- Use: hollow arm of a robot's suction tool; leads vacuum from a mounting plate to a cup deep in a tote.
- Datum: the plate's front face, z = 0, on the tool's axis.
- Plate: flat from x = −54 to 100, and ±47 mm wide at x = 23. M4 threads at (−41, 0), (−26, ±27), (71, ±21). Vacuum enters at (62, 0); a sensor opens at (48, −28).
- Foam gasket on the plate: 2 mm, squeezed to 1.4 mm.
- Brass sleeves, 6 mm across and 6 mm long with 8.5 mm heads, take the screws' clamping force.
- Cup: 57 mm long, screwed into a tapered brass insert, 17 mm across and 13 mm long, pressed in hot.
- Tote: 250 mm deep; at most 80 mm wide inside it.
- Loads: 0.6 bar of vacuum; a 3.5 kg bag, its centre 50 mm past the cup, also with the tool level.
- 3,000 a year.

A light, airtight hollow shape at 3,000 a year is moulded in ABS with a 3 mm wall. An oval collar, 154 × 92 mm at its rim, encloses vacuum port, sensor and screws, then flows into a round stem. On the collar's shoulder, near x = 94 and z = 18, a core that began to curve in at z = 12 would leave only 1.5 mm of wall. It begins 3 mm nearer the plate, at z = 9, which leaves the full 3 mm.

The stem narrows from 59 to 52 mm over 200 mm, about 1° of draft a side, so one core pulls out through the collar. The tool parts on the collar's widest line, away from the sealing rim. The end at z = 318 puts the cup's lip at 375 mm, with 303 mm of slender length for the tote.

With the tool level, the bag bends the stem's root by 34 N × 353 mm = 12 N m, about 1.7 MPa.

Five bosses hold the sleeves. Their stops pass the gasket and rest on the plate, which sets its squeeze. Fillets of 1.5 mm ease their roots. Pockets from the cup's side admit the screws, and a thick neck at the tip holds the insert.

The model, in CadQuery:

```python
"""Tool body. The plate's front face, the brief's z = 0, lies at z = 20 here."""

import math
import cadquery as cq

BOND = 0.04
TOOL_PLATE_Z = (10, 20)
COLLAR_CENTRE, COLLAR_LONG, COLLAR_WIDE, COLLAR_RIM = 23, 77, 46, 32
COLLAR_BULGE, COLLAR_WIDEST, TOOL_FILLET = 1, 28, 1.5
NECK_Z, NECK_R, STEM_Z, STEM_R, TIP_Z, TIP_R, TOOL_WALL = 92, 29.5, 292, 26, 338, 17, 3
TOOL_SCREWS = ((-41, 0), (-26, 27), (-26, -27), (71, 21), (71, -21))
TOOL_GASKET_GAP = 1.4
TOOL_STOP_R = 4.2
TOOL_BOSS_R = 7
SLEEVE_D = 6
SLEEVE_HEAD = (8.5, 1)
INSERT_D, INSERT_TIP_D, INSERT_LENGTH = 17, 16.5, 13
TOOL_SCREW_Z = 26


def turned(profile):
    return cq.Workplane("XZ").polyline(profile).close().revolve(360, (0, 0, 0), (0, 1, 0))


def hoop(r, z, wide=None, centre=0):
    """An ellipse across the tool: half axes along x and y, centre and height."""
    return r, wide or r, centre, z


def between(hoops, t):
    """The hoop at t on the Bezier curve that the hoops guide."""
    while len(hoops) > 1:
        hoops = [tuple(a * (1 - t) + b * t for a, b in zip(*pair)) for pair in zip(hoops, hoops[1:])]
    return hoops[0]


def sculpted(*hoops):
    """A solid that runs from the first hoop to the last, drawn toward those between."""
    straight = len(hoops) == 2
    steps = 1 if straight else 8 * len(hoops)
    wires = []
    for i in range(steps + 1):
        # the sections lie closer together toward the ends
        r, wide, centre, z = between(hoops, (1 - math.cos(math.pi * i / steps)) / 2)
        wires.append(cq.Wire.makeEllipse(r, wide, cq.Vector(centre, 0, z), cq.Vector(0, 0, 1), cq.Vector(1, 0, 0)))
    return cq.Workplane(obj=cq.Solid.makeLoft(wires, straight))


TOOL_RIM = TOOL_PLATE_Z[1] + TOOL_GASKET_GAP


def tool_horn(wall=0):
    """The tool's outside, or with a wall the vacuum room in it: an oval collar with a rounded rim that flows into the stem."""
    def oval(z, less):
        return hoop(COLLAR_LONG - less - wall, z, COLLAR_WIDE - less - wall, COLLAR_CENTRE)
    if wall:
        rim = [oval(TOOL_RIM - 1, -0.4), oval(COLLAR_RIM - wall, 0)]  # low enough to leave the collar's shoulder its full wall
    else:
        rim = [oval(TOOL_RIM, 0), oval(TOOL_RIM + 2, 0.2 - COLLAR_BULGE), oval(COLLAR_WIDEST, -COLLAR_BULGE)]
    collar = sculpted(
        rim[-1],
        oval(COLLAR_RIM + 22 - 1.3 * wall, 1),
        hoop(NECK_R + 1 - wall, COLLAR_RIM + 14 - 1.3 * wall),
        hoop(NECK_R - wall, NECK_Z),
    )
    stem = (
        cq.Workplane("XZ")
        .moveTo(0, NECK_Z)
        .lineTo(NECK_R - wall, NECK_Z)
        .lineTo(STEM_R - wall, STEM_Z)
        .bezier([(STEM_R - 0.4 - wall, STEM_Z + 20), (TIP_R + 4.5 - wall, TIP_Z - 4 - wall / 3)], includeCurrent=True)
        .bezier([(TIP_R + 3.7 - wall, TIP_Z - wall), (TIP_R - wall / 2, TIP_Z - wall)], includeCurrent=True)
        .lineTo(0, TIP_Z - wall)
        .close()
        .revolve(360, (0, 0, 0), (0, 1, 0))
    )
    return (
        sculpted(*rim)
        .union(collar, clean=False, glue=True, tol=1e-5)
        .union(stem, clean=False, glue=True, tol=1e-5)
    )


def tool_body_tools():
    """The bosses inside the tool, and the pockets and holes from outside."""
    top, seat, floor = TOOL_PLATE_Z[1], TOOL_SCREW_Z - SLEEVE_HEAD[1], TIP_Z - INSERT_LENGTH
    hole, head = SLEEVE_D / 2 - BOND, SLEEVE_HEAD[0] / 2 + 0.2
    boss = turned([(0, top), (TOOL_STOP_R - 0.1, top), (TOOL_STOP_R, TOOL_RIM), (TOOL_BOSS_R - 0.4, TOOL_RIM), (TOOL_BOSS_R + 0.6, NECK_Z - 10), (0, NECK_Z - 10)])
    pocket = turned([(0, top), (hole, top), (hole, seat), (head, seat), (head + 0.7, NECK_Z - 10), (0, NECK_Z - 10)])
    neck = turned([(0, floor - 2), (12.2, floor - 2), (12.6, TIP_Z), (0, TIP_Z)])
    lead = turned([(0, floor - 2), (5.4, floor - 2), (5.5, floor), (INSERT_TIP_D / 2 - BOND, floor), (INSERT_D / 2 - BOND, TIP_Z), (0, TIP_Z + 1)])
    return [neck, *[boss.translate((x, y, 0)) for x, y in TOOL_SCREWS]], [lead, *[pocket.translate((x, y, 0)) for x, y in TOOL_SCREWS]]


def tool_room():
    """The vacuum room, with a fillet where each screw's boss meets the wall."""
    room, (bosses, _) = tool_horn(TOOL_WALL), tool_body_tools()

    def at_root(edge):
        points = [edge.positionAt(t).toTuple() for t in (0, 0.5, 1)]
        on_boss = all(min(math.dist(p[:2], screw) for screw in TOOL_SCREWS) < TOOL_BOSS_R + 0.7 for p in points)
        return on_boss and edge.geomType() not in ("LINE", "CIRCLE") and points[1][2] > TOOL_RIM + 1
    for boss in bosses:
        room = room.cut(boss)
    return room.edges().filter(at_root).fillet(TOOL_FILLET)


def tool_stops():
    below = cq.Workplane("XY").rect(300, 300).extrude(TOOL_RIM + 1)
    return [boss.intersect(below) for boss in tool_body_tools()[0][1:]]


outside, room, stops, (_, pockets) = tool_horn(), tool_room(), tool_stops(), tool_body_tools()
part = outside.cut(room)
for stop in stops:
    part = part.union(stop)
for pocket in pockets:
    part = part.cut(pocket)

result = part
```
